Sixteen cables and hoses pass from a robot's connector box into its base. The opening must be shut against coolant mist (IP54), and each line held by itself.

Opening: 56 mm across, in an 8 mm aluminium wall. Datum: its centre, x and y in mm.

- 6 mm lines at (8.1, −1.9) and (1.9, −8.1); 5 mm at (8.1, −8.1) and (1.9, −1.9).
- On a 24 mm circle about (5, −5), anticlockwise from +x in seven equal steps: 8, 5, 6, 5, 8, 8, 6 mm.
- 10 mm at (1, 16) and (−16, −1); 5 mm at (11, 14) and (−14, −11); 4 mm at (−4, 6.3).
- The lines arrive with plugs fitted, so they can't be threaded through.
- Behind the wall the nearest obstacle is 35 mm from the centre.
- The lines don't move here.
- Volume: 1,500 a year.

Finished plugs rule out closed holes, so every hole needs a way in from the side. Soft rubber allows that with a slit. NBR stands the coolant and oil, and moulding gives the lips, neck and holes in one piece.

Each hole is 0.4 mm smaller than its line, and so grips it. A 0.2 mm slit runs from each hole to the next one further out, or through the rim, so the lines are laid in one after another. The neck is 56.8 mm across in the 56 mm opening; as the grommet is pushed home, the wall squeezes the slits shut.

The neck is 8 mm long, like the wall. A 3 mm lip on each side, 65 mm across, holds it in place and stays 2.5 mm clear of the obstacle behind. The lips' outer edges are rounded to 1.5 mm, which helps the rear one through. The outermost line leaves about 6 mm of rubber to the wall. Sealing along the slits has to be proved by a spray test.

CAD program (FreeCAD, mm):

```python
"""Box grommet."""

import math
import FreeCAD as App
import Part
from FreeCAD import Vector

BOX_FLOOR = 8
BOX_HOLE = 56
GROMMET_LIP = 3
CABLE_GRIP = 0.4
SLIT = 0.2  # width of the slit from each cable's hole to the next one further out, or through the rim: a finished cable is laid in from the side, and the wall squeezes the slit shut


def sin(angle):
    return math.sin(math.radians(angle))


def cos(angle):
    return math.cos(math.radians(angle))


Z = Vector(0, 0, 1)


def circle_of(pcd, count, start=None):
    """A bolt circle; it straddles the x axis unless told."""
    start = 180 / count if start is None else start
    return [(pcd / 2 * cos(start + k * 360 / count), pcd / 2 * sin(start + k * 360 / count)) for k in range(count)]


WRIST_LAY = {"J6 power": (6, 3.1, 3.1), "J6 encoder": (5, 3.1, -3.1), "J5 power": (6, -3.1, -3.1), "J5 encoder": (5, -3.1, 3.1)}
RING_LAY = {name: (d, *spot) for (name, d), spot in
            zip([("J3 power", 8), ("J3 encoder", 5), ("J4 power", 6), ("J4 encoder", 5), ("air 1", 8), ("air 2", 8), ("user", 6)], circle_of(24, 7, 0))}
ARM_LAY = WRIST_LAY | RING_LAY | {"arm earth": (4, -9, 11.3)}
LAY = ARM_LAY | {"J1 power": (10, -4, 21), "J1 encoder": (5, 6, 19), "J2 power": (10, -21, 4), "J2 encoder": (5, -19, -6)}
LAY_MIDDLE = (-5, 5)
BOX_WAYS = {name: (a - LAY_MIDDLE[0], b - LAY_MIDDLE[1]) for name, (_, a, b) in LAY.items()}


def cable_holes(ways):
    """Spot and diameter of the hole that grips each cable."""
    return [(spot, LAY[name][0] - CABLE_GRIP) for name, spot in ways.items()]


def cable_slits(ways, rim):
    """The corners of a slit from each hole to the next one further out, or else out through the rim's diameter."""
    spots = [Vector(x, y, 0) for x, y in ways.values()]
    for spot in spots:
        ends = [other for other in spots if other.Length > spot.Length + 3] + [Vector(spot).normalize() * (rim / 2 + 1)]
        end = min(ends, key=lambda end: (end - spot).Length)
        half = (end - spot).normalize().cross(Z) * (SLIT / 2)
        yield [spot + half, end + half, end - half, spot - half]


def prism(points, start, end):
    corners = [p + Z * start for p in points]
    return Part.Face(Part.makePolygon(corners + corners[:1])).extrude(Z * (end - start))


def gripping(rubber, ways, rim, end):
    """A piece of rubber with a hole and a slit for each cable."""
    low, height = -end - 1, 2 * end + 2
    holes = [Part.makeCylinder(d / 2, height, Vector(x, y, low)) for (x, y), d in cable_holes(ways)]
    slits = [prism(slit, low, low + height) for slit in cable_slits(ways, rim)]
    return rubber.cut(holes).cut(slits).removeSplitter()


def grommet_blank(hole, wall, lip, end):
    disc = Part.makeCylinder(lip / 2, 2 * end, Vector(0, 0, -end))
    disc = disc.makeFillet(1.5, [e for e in disc.Edges if isinstance(e.Curve, Part.Circle)])
    base = Vector(0, 0, -wall / 2)
    groove = Part.makeCylinder(lip / 2 + 1, wall, base).cut(Part.makeCylinder(hole / 2 + CABLE_GRIP, wall, base))
    return disc.cut(groove)


hole = BOX_HOLE
wall = BOX_FLOOR
ways = BOX_WAYS
lip, end = hole + round(hole / 6), wall / 2 + GROMMET_LIP

result = gripping(grommet_blank(hole, wall, lip, end), ways, lip, end)
Part.show(result)
```
